A pull-out bin for plastic granules hangs by its side flanges on a pair of rails, 600 of which are needed a year. Taking the chamber's front face and underside as datum, the flange's lower face runs 3 mm below the underside, the bin is 297 mm long behind the front face, and between its upright wall and the steel base side that supports the rail there are 21.5 mm; the base side starts level with the front face. Full, the bin weighs up to 10 kg, and the operator must find the rails by feel when pushing it in.

The rail carries little, but it has to catch the bin. I laser-cut it from 4 mm S235 and weld it to the base side. At 20 mm wide it fills the space up to 1.5 mm from the bin's wall, so its edge also guides the bin sideways.

It runs the full 297 mm under the flange and stands out 14 mm in front. There it bends down by 25° over an 18 mm nose, which tapers from 20 to 8 mm. The operator sets the flange down on the nose, and the slope and taper lead it up and in.

The worst case is the whole bin resting on one nose. Its tip is 34 mm from the end of the base side, so 100 N × 34 mm on a 20 × 4 mm section gives 64 MPa. S235 stands that without a gusset.

The model, in CadQuery:

```python
"""Bin rail. The bin's flange is set down on its nose, which leads it in.

x = 0 is the chamber's front face; z = 0 is the rail's top, 3 mm below the chamber's underside.
"""

from math import cos, radians, sin
import cadquery as cq

CHAMBER_L = 270
END_T = 22
END_X = CHAMBER_L / 2 + END_T
BIN_RAIL = (20, 4)
BIN_RIGHT = 140
RAIL_LAND = 14
RAIL_RAMP = (25, 18)
RAIL_TAPER = 6


def polar(radius, angle):
    return radius * cos(radians(angle)), radius * sin(radians(angle))


width, t = BIN_RAIL
angle, flat = RAIL_RAMP
c, s = polar(1, angle)


def bend(radius, angle):
    """A point (x, z) of the bend, at an angle from its start on the land."""
    up, out = polar(radius, angle)
    return -RAIL_LAND - out, up - 2 * t


# The land and the bend, in side view
rail = (
    cq.Workplane("XZ")
    .moveTo(END_X + BIN_RIGHT, 0)
    .lineTo(-RAIL_LAND, 0)
    .threePointArc(bend(2 * t, angle / 2), bend(2 * t, angle))
    .lineTo(*bend(t, angle))
    .threePointArc(bend(t, angle / 2), (-RAIL_LAND, -t))
    .lineTo(END_X + BIN_RIGHT, -t)
    .close()
    .extrude(width / 2, both=True)
)

# The ramp, narrowed to its tip
x, z = bend(t, angle)
tip = width / 2 - RAIL_TAPER
ramp = (
    cq.Workplane(cq.Plane(origin=(x, 0, z), xDir=(0, -1, 0), normal=(s, 0, -c)))
    .polyline([(-width / 2, 0), (width / 2, 0), (tip, flat), (-tip, flat)])
    .close()
    .extrude(-t)
)

result = rail.union(ramp)
```
